We need a lid for the underside of a servo case, 50,000 a year. Take the centre of the underside as datum, z up.

The case above it starts at z 2.2 mm, 40.6 x 20.4 mm outside with 1.1 mm walls, and the lid has to register in it. Four 2 mm screws at (±17.7, ±7.6) mm clamp the lid from below. Their heads are 3.6 mm across and 1.1 mm high and may not stand proud. Round each screw the case has a boss of 2.1 mm radius, which runs out into the corner and ends at z 2.2 mm.

A circuit board 17 mm wide, centred across the case, has its underside at z 3.0 mm, with parts hanging from it, so leave them all the depth you can. At the middle of the +x wall the lid closes a notch and squeezes a soft cable boot, whose flange just inside the wall is 8 mm wide and reaches down to z 2.2 mm. The servo goes into a 41 x 20.5 mm cut-out, this end first.

Depth is what matters here, so the ABS floor is only 1.0 mm thick. That leaves 2.0 mm under the board for its parts.

A lip 0.9 mm thick enters the case with 0.05 mm of play a side. It rises to z 2.8 mm, 0.2 mm short of the board, so it also backs the board if that is pushed down. The lip is cut away for 8.3 mm at the cable boot, where the flange needs the room and the flat seam does the squeezing.

The screw heads sit in corner recesses 1.15 mm deep, which leaves them 0.05 mm below the surface on 1.05 mm of material. The sides lean in by 12°, a natural lead into the cut-out and ample draft. It is injection moulded, parted at the seam, with nothing across the mould's opening.

The model, in build123d:

```python
"""Bottom cover."""

from math import radians, tan
from build123d import *

CASE_L, CASE_W, CORNER_R = 40.6, 20.4, 1.0  # at the bottom seam; drops into a standard cut-out of 41 x 20.5
WALL = 1.1
LIP_T = 0.9
LIP_PLAY = 0.05
Z_LOW_SEAM = 2.2
SCREW_X, SCREW_Y = 17.7, 7.6
SCREW_PLACES = [(sx * SCREW_X, sy * SCREW_Y) for sx in (-1, 1) for sy in (-1, 1)]
SCREW_HOLE_D = 2.4
Z_SCREW_SEAT = 1.15
INSIDE_R = 0.4
END_PLAY, LEAD_IN = 0.2, 0.3
Z_DECK_UNDER = 20.8
MOTOR_L = 17.0
BOARD_T = 0.8
Z_BOARD_TOP = Z_DECK_UNDER - MOTOR_L
FLOOR_T, FOOT_DRAFT, FOOT_R, HEAD_ROOM_R = 1.0, 12.0, 0.8, 2.2
RELIEF_NECK_W = 6.6
RELIEF_FLANGE = 0.7
ON_BASE = (Align.CENTER, Align.CENTER, Align.MIN)


def up(z, x=0.0):
    """A sketch plane that extrudes upward."""
    return Plane((x, 0, z), x_dir=(1, 0, 0), z_dir=(0, 0, 1))


def down(z, x=0.0):
    """A sketch plane that extrudes downward."""
    return Plane((x, 0, z), x_dir=(1, 0, 0), z_dir=(0, 0, -1))


def slope(height, angle):
    return height * tan(radians(angle))


def corner_bosses(radius):
    """The four screw bosses, each running out into its corner."""
    with BuildSketch() as bosses:
        with GridLocations(2 * (SCREW_X + radius), 2 * (SCREW_Y + radius), 2, 2):
            RectangleRounded(4 * radius, 4 * radius, radius)
    return bosses.sketch


def between_bosses(length, width, radius, z, height, draft):
    """A drafted block that stands on z and leaves the four screw bosses free."""
    with BuildPart() as block:
        with BuildSketch(up(z)):
            Rectangle(length, width)
        extrude(amount=height, taper=draft)
        with BuildSketch(down(z + height)):
            add(corner_bosses(radius + slope(height, draft)))
        extrude(amount=height, taper=draft, mode=Mode.SUBTRACT)
    return block.part


def lip(length, width, radius, z, height):
    """The block from which a locating lip is cut, with its lead-in."""
    with BuildPart() as block:
        add(between_bosses(length, width, radius, z, height, 2))
        chamfer(block.edges().group_by(Axis.Z)[-1], LEAD_IN)
    return block.part


lip_l, lip_w = CASE_L - 2 * (WALL + LIP_PLAY), CASE_W - 2 * (WALL + LIP_PLAY)
z_lip = Z_BOARD_TOP - BOARD_T - END_PLAY
with BuildPart() as cover:
    with BuildSketch(down(Z_LOW_SEAM)):
        RectangleRounded(CASE_L, CASE_W, CORNER_R)
    extrude(amount=Z_LOW_SEAM, taper=FOOT_DRAFT)
    extrude(corner_bosses(HEAD_ROOM_R), amount=Z_SCREW_SEAT, mode=Mode.SUBTRACT)  # room for the screws' heads
    fillet(cover.edges().group_by(Axis.Z)[0].sort_by(SortBy.LENGTH)[-4:], FOOT_R)
    add(lip(lip_l, lip_w, HEAD_ROOM_R, Z_LOW_SEAM, z_lip - Z_LOW_SEAM))  # it also backs the board, just clear of it
    with BuildSketch(up(FLOOR_T)):  # room for the board's parts
        Rectangle(lip_l - 2 * LIP_T, lip_w - 2 * LIP_T)
        add(corner_bosses(HEAD_ROOM_R + LIP_T), mode=Mode.SUBTRACT)
    extrude(amount=z_lip - FLOOR_T, mode=Mode.SUBTRACT)
    fillet(cover.faces().filter_by(Plane.XY).sort_by(Axis.Z)[1].edges(), INSIDE_R)
    with Locations((lip_l / 2, 0, Z_LOW_SEAM)):  # the lip stops at the strain relief's flange
        Box(3, RELIEF_NECK_W + 2 * RELIEF_FLANGE + 0.3, 1, align=ON_BASE, mode=Mode.SUBTRACT)
    with Locations(*[(x, y, Z_LOW_SEAM) for x, y in SCREW_PLACES]):
        Hole(SCREW_HOLE_D / 2 - 0.1)

result = cover.part
```
